A benchtop robot's working deck is closed by two plates that meet on its centre line, and this is the left one, 120 a year. From the centre line and the front edge: the frame is 450 mm wide and 590 mm long; its side rail, 38.1 mm wide, has M6 nuts 206 mm out at 47 and 525 mm back, and cross rails of the same width lie under the plate at 22, 352 and 525 mm. The column's foot, 140 mm wide with 4 mm corner radii, is already bolted down from 338 mm to the rear edge, a nest is held by two M5 screws 135 mm out at 46 and 146 mm back, the deck's top must lie 6 mm above the rails, and the arm may press on it with 140 N.

With the column standing before the deck goes on, the plate comes in from the side. A cut-out that is open both to the seam and to the rear makes it an L, which slides round the foot with 0.5 mm of play.

It is 6 mm 6061-T6, laser-cut, then countersunk and tapped, and painted. The longest free span is 292 mm, between the front and middle cross rails. If the full 187 mm width shares the load, 140 N bends it by about 0.3 mm; at the free seam edge it is more.

Two countersunk M6 holes over the side rail hold it flush, and the cross rails carry the rest. Each plate stops 0.3 mm short of the centre line, so the seam closes without forcing. The nest's M5 threads go straight into the plate's full thickness. The corners away from the seam have 3 mm radii, and so has the cut-out's inner corner, which clears the foot's rounder one.

The model, in CadQuery:

```python
"""Left deck plate."""

import cadquery as cq

COLUMN_Y = 342  # front of the column, from the deck's front edge
CLEAR = {2: 2.4, 2.5: 2.9, 3: 3.4, 4: 4.5, 5: 5.5, 6: 6.6, 8: 9}
SUNK_HEAD = 2.24  # ISO 10642: head over thread
DECK_W, DECK_L, DECK_T, DECK_SEAM = 450, 590, 6, 0.6
RAIL_W = 38.1
RAIL_X = (DECK_W - RAIL_W) / 2
REAR_CROSS_Y = 525
DECK_SCREWS = [(-RAIL_X, y) for y in (47, REAR_CROSS_Y)]
NEST_X = -135
NEST_Y = 96
NEST_PITCH = 100
FOOT_PLATE_W = 140
FOOT_PLATE_FRONT = -4


def make_left_deck_plate():
    seam_x = -DECK_SEAM / 2
    notch_x = -(FOOT_PLATE_W + 1) / 2
    notch_y = COLUMN_Y + FOOT_PLATE_FRONT - 0.5
    return (
        cq.Workplane("XY")
        .polyline([
            (seam_x, 0),
            (seam_x, notch_y),
            (notch_x, notch_y),
            (notch_x, DECK_L),
            (-DECK_W / 2, DECK_L),
            (-DECK_W / 2, 0),
        ])
        .close()
        .extrude(DECK_T)
        .edges("|Z and (not >X)")
        .fillet(3)
        .faces(">Z")
        .workplane(origin=(0, 0, DECK_T))
        .pushPoints(DECK_SCREWS)
        .cskHole(CLEAR[6], SUNK_HEAD * 6, 90)
        .faces(">Z")
        .workplane(origin=(0, 0, DECK_T))
        .pushPoints([(NEST_X, NEST_Y + s * NEST_PITCH / 2) for s in (1, -1)])
        .hole(5)
    )


result = make_left_deck_plate()
```
